Keep a drone's compass away from its power wiring. The heavy currents run in the hub's upper plate, whose top face is the datum. The receiver with the compass must have its underside at least 100 mm above that face, but no more than 135 mm, or the travel case will not close.

At the bottom is a socket with an 8.1 mm bore. Its floor is at 14 mm and its mouth at 34 mm, and a 2 mm pin crosses it at 19 mm. On top goes a cap with an 8.1 mm socket 10 mm deep and a 2 mm flange above the member's end. Its own 2 mm pin crosses 5 mm below that end, parallel to the lower pin, so that the compass keeps its heading.

The head weighs about 40 g and sees 3 g in landings. A cable is tied to the outside. One per aircraft, 3,000 a year.

Length comes first. A member of 95 mm starts at 14 mm and ends at 109 mm, and the cap's flange brings the receiver's underside to 111 mm. That is inside the range, with some room either way.

The sockets ask for an 8 mm round. Phenolic laminate tube is not magnetic, carries no current and weighs about 3 g at this size. With a 1 mm wall its section modulus is 34 mm³. The head's 1.2 N at 3 g, some 80 mm above the lower socket, makes about 0.1 N m, or 3 MPa, so nothing thicker is needed.

It is sawn from stock. Two 2.05 mm cross holes, 5 mm from each end, are drilled in one jig. That keeps them parallel, and the pins then hold the compass's heading without any fine setting at assembly. They do not tell front from back, though: the cap also fits half a turn out. The receiver's forward arrow must be checked before the upper pin goes in, since a reversed compass would steer the drone the wrong way.

CAD program (build123d, mm):

```python
"""Mast. It lies along x; its lower end, x = 0, stands 14 mm above the upper plate's top face."""

from build123d import *

CLEAR_25 = 2.8
TUBE_WALL = 1
MAST_D = 8
MAST_L = 95
MAST_PIN_HOLE = 2.05
MAST_PINS = (5, MAST_L - 5)


def tube(diameter, length, *holes_at, hole=CLEAR_25):
    """A tube along x from the origin, with cross holes along y."""
    with BuildPart() as part:
        with BuildSketch(Plane.YZ):
            Circle(diameter / 2)
            Circle(diameter / 2 - TUBE_WALL, mode=Mode.SUBTRACT)
        extrude(amount=length)
        for x in holes_at:
            with Locations(Pos(x, 0) * Rot(90, 0, 0)):
                Hole(hole / 2)
    return part.part


result = tube(MAST_D, MAST_L, *MAST_PINS, hole=MAST_PIN_HOLE)
```
